In an air cylinder, a ring magnet is held between the piston and this spacer. The spacer also strikes the front cover at the end of the stroke.

Measured from the rod shoulder that presses on it:

- piston spigot's end at 8 mm (face 18.2 mm across), piston disc at 10 mm
- magnet 31 x 19 x 5, brittle, lying against the piston disc; it must not be clamped
- shank through the middle, 10.47 mm
- shoulder face 15.3 mm across, pressing with 7.5 kN
- cover stop 24 mm across, round a 16 mm rod; blows up to 0.025 J
- the magnet's field must not be diverted

The magnet is brittle, so the 7.5 kN has to pass inside it. The spacer has an 18.8 mm spigot, 3.2 mm long, that meets the piston's spigot within the magnet. Together with the piston's 2 mm they make 5.2 mm of room for a 5 mm magnet. The pressure between the spigots is 7,500 / 163 = 46 MPa, easy for 6061-T6, which is also non-magnetic.

The disc is 4.8 mm thick and 23 mm across. That overlaps the magnet's 19 mm hole by 2 mm all round, enough to retain it, and keeps the striking face within the 24 mm stop.

It is a plain turned part. The 10.5 mm hole fits the shank with 0.03 mm play, and both of its mouths are chamfered.

The part in build123d (millimetres):

```python
"""Spacer."""

from build123d import *

SPIGOT_D = 18.8
SPACER_SPIGOT = 3.2
SPACER_D, SPACER_DISC = 23, 4.8
SPACER_LEN = SPACER_DISC + SPACER_SPIGOT
EDGE = 0.3  # chamfer of turned edges
PILOT_D = 10.5


def half_section(points):
    """A turned outline from (diameter, z) corners, to be revolved about z."""
    with BuildSketch(Plane.XZ) as section:
        with BuildLine():
            Polyline([(d / 2, z) for d, z in points], close=True)
        make_face()
    return section.sketch


def stud_hole(length):
    """The reamed hole for the shank, from its mouth in the spigot's end back to its wider mouth at z = 0, the face that the rod's shoulder presses on."""
    return [(PILOT_D + 2 * EDGE, length), (PILOT_D, length - EDGE), (PILOT_D, 2 * EDGE), (PILOT_D + 4 * EDGE, 0)]


section = half_section([
    (SPACER_D - 2 * EDGE, 0), (SPACER_D, EDGE), (SPACER_D, SPACER_DISC - EDGE), (SPACER_D - 2 * EDGE, SPACER_DISC), (SPIGOT_D, SPACER_DISC),
    (SPIGOT_D, SPACER_LEN - EDGE), (SPIGOT_D - 2 * EDGE, SPACER_LEN), *stud_hole(SPACER_LEN)])
with BuildPart() as spacer:
    revolve(section, Axis.Z)

result = spacer.part
```
